- Closes the pocket in the right side of a drone's fin where the rudder's servo lies. It comes off when the servo is changed.
- Datum: x forward, y left, z up, y 0 on the fin's centre plane.
- The pocket's openings span x -614 to -578 and z 151 to 183. Round them the fin has a flat seat at y -6.3, from x -616.2 to -575.8 and z 147.8 to 189.2. The fin's own surface there lies 6.0 to 7.5 mm from the centre plane, so the seat runs out at the upper front corner.
- The servo's arm passes out through the cover. It turns about an upright axis at x -603, y -0.5, up to 28 degrees each way. It is 5 mm wide and lies at z 177.8 to 180.3.
- Air load about 1 N; rain.
- Quantity: 500 a year.

A flat seat and a load of 1 N ask for no more than a thin plate. I laser-cut it from 0.5 mm ABS and paint it like the fin; tape holds it, so it peels off for service.

At 40 × 41 mm it leaves 0.2 mm of play on each side in its seat. It laps the openings by 2 mm at front and rear, 3 below and 6 above. The corners are rounded by 1.5 mm.

The slot for the arm is 20 × 7 mm. At 28 degrees the arm's edge reaches 6.3 × tan 28° + 2.8 = 6.2 mm from the middle, against the slot's 10. In height there are more than 2 mm on either side. The slot stays open, so the cover sheds rain but does not keep it all out. I therefore ask the designer who chooses the servo behind it for a splash-proof one, with the joints of its case sealed and its output shaft greased.

Its outer face is 6.8 mm from the centre plane. It therefore lies about 0.5 mm deep in the middle and stands up to 0.8 mm proud at the upper front corner, where the fin is thinner. I accept that step to keep the cover flat. But the fin falls up to 0.3 mm short of the seat there, and about 3 × 11 mm of the corner has nothing to stick to. Left open, that gap would let wind and rain under the edge. So the tape stops short of it, and I lay a bead of neutral-cure silicone there before the cover is pressed down: it fills the gap and holds the corner. For service a blade parts the bead before the cover is peeled off, and a fresh one is laid when it goes back on.

The model, in CadQuery:

```python
"""Servo cover. x and z are the fin's; y 0 is the cover's inner face, which lies on the seat at the fin's y -6.3. Tape holds it, and silicone fills the gap under its upper front corner."""

import cadquery as cq

RUDDER_SERVO_X = -603
RUDDER_SERVO_Z = 172
COVER = (-616, -576, 148, 189)
COVER_T = 0.5
ARM_Z = 5.8
ARM_T = 2.5

rear, front, foot, top = COVER
arm_slot = (
    cq.Workplane("XZ")
    .center(RUDDER_SERVO_X, RUDDER_SERVO_Z + ARM_Z + ARM_T / 2)
    .rect(20, 7)
    .extrude(COVER_T)
    .edges("|Y")
    .fillet(1.5)
)
cover = (
    cq.Workplane("XZ")
    .center((rear + front) / 2, (foot + top) / 2)
    .rect(front - rear, top - foot)
    .extrude(COVER_T)
    .edges("|Y")
    .fillet(1.5)
    .cut(arm_slot)
)

result = cover
```
